Cover for the cells in a toy robot's back; 200,000 a year. Children from three must not get it open without a tool.

Datum: the middle of the cell bay, on the plane where the door rests; x to the robot's left, z up, in mm.
- The opening is 44.6 high, and its corners are rounded by 0.6. Its left wall stands at x 28. The right wall ends at the resting plane and may be covered out to x -29.4.
- In the left wall are two windows, at z ±7.4, 5.3 wide and 1.4 deep, from 0.1 above the resting plane inwards.
- Three cells, 14.5 across and 23 g each, lie crosswise at z 0 and ±14.75, 0.4 below the plane.
- An M2 screw with a 4 mm head, at x -32.6, z 0, runs in a nut beneath. It has a waist for a clip and has to stay on the door.
- A switch knob moves from z 7.5 upwards, above the screw.
- A 0.7 m fall must not open it.

One screw is enough if the far side hooks in, so the door has two tabs at the left. They are 5 mm wide and 1.2 thick, reach 1.3 past the door's edge into the windows, and lie over the valleys between the cells, where there is room. The door slides in from the right and is screwed there.

The plate is 1.5 mm thick and 44.25 high, about 0.15 clear at top and bottom, and covers the end of the right wall. Its two left corners have a radius of 0.6, as sharp ones would run 0.03 into the rounded corners of the opening; so they clear them by 0.2. An ear, 7 mm wide, carries the screw and stays clear of the switch. Its 2.2 hole lets the thread through; the clip on the waist behind it then keeps the screw on the door.

ABS is tough enough for falls and takes the silver paint of the back around it. The door is moulded flat, parted on its inner face, with the gate on the ear's free end. The fall needs a test.

The part in build123d (millimetres):

```python
"""Battery door, drawn in its place in the chest: the origin is on the waist's axis at the chest's underside, y points out of the back, and the brief's datum is at (0, 30.9, 24.3)."""

import math
from build123d import *

WALL = 1.5
DRAFT = 1.0
FRONT = Plane.XZ


def box(u0, u1, v0, v1):
    return [(u0, v0), (u1, v0), (u1, v1), (u0, v1)]


def offset_outline(points, by):
    turn = math.copysign(1, sum(a[0] * b[1] - b[0] * a[1] for a, b in zip(points, [*points[1:], points[0]])))
    out = []
    for k, here in enumerate(points):
        a, b = (Vector(here) - Vector(points[k - 1])).normalized(), (Vector(points[(k + 1) % len(points)]) - Vector(here)).normalized()
        step = Vector(a.Y + b.Y, -a.X - b.X) * (turn * by / (1 + a.dot(b)))
        out.append((here[0] + step.X, here[1] + step.Y))
    return out


def prism(on, outline, w0, w1, draft=DRAFT):
    """The outline at w0, drawn to w1 and widening on the way by the draft."""
    wide = offset_outline(outline, abs(w1 - w0) * math.tan(math.radians(draft)))
    near, far = ([on.from_local_coords((u, v, w)) for u, v in ring] for ring, w in ((outline, w0), (wide, w1)))
    rings = [near, far, *([near[k - 1], near[k], far[k], far[k - 1]] for k in range(len(near)))]
    return Solid(Shell([Face(Wire.make_polygon(ring)) for ring in rings]))


CELL_SPRING = (4.6, 0.45, 3, 6.5, 3.5)
CELL_LENGTH = 50.3
CELL_PITCH = 14.75
CONTACT_T = 0.3
BAY_HALF = (CELL_LENGTH + CELL_SPRING[4]) / 2 + CONTACT_T  # to the pads behind the contacts
BAY_END = BAY_HALF + 0.6
BAY_Z = 24.3
DOOR_Y = 30.9
BAY = box(-BAY_END, BAY_END, BAY_Z - 1.5 * CELL_PITCH, BAY_Z + 1.5 * CELL_PITCH)
DOOR_SCREW, DOOR_TABS, DOOR_TAB_W = (-32.6, BAY_Z), (BAY_Z - CELL_PITCH / 2, BAY_Z + CELL_PITCH / 2), 5
DOOR_THREAD = 2

with BuildPart() as door:
    with BuildSketch(FRONT.offset(-DOOR_Y)):
        Polygon(*box(-BAY_END - 1.3, BAY_END, BAY[0][1], BAY[2][1]), align=None)
        fillet(vertices().group_by(Axis.X)[-1], BAY_END - BAY_HALF)  # the left corners, as round as the opening's
        with Locations((DOOR_SCREW[0] + 2, DOOR_SCREW[1])):
            SlotCenterToCenter(4, 7)
        with Locations(DOOR_SCREW):
            Circle(DOOR_THREAD / 2 + 0.1, mode=Mode.SUBTRACT)
    extrude(amount=-WALL)
    add([prism(FRONT, box(BAY_END - 2.5, BAY_END + 1.3, z - DOOR_TAB_W / 2, z + DOOR_TAB_W / 2), 1.2 - DOOR_Y, -DOOR_Y, 0) for z in DOOR_TABS])

result = door.part
```
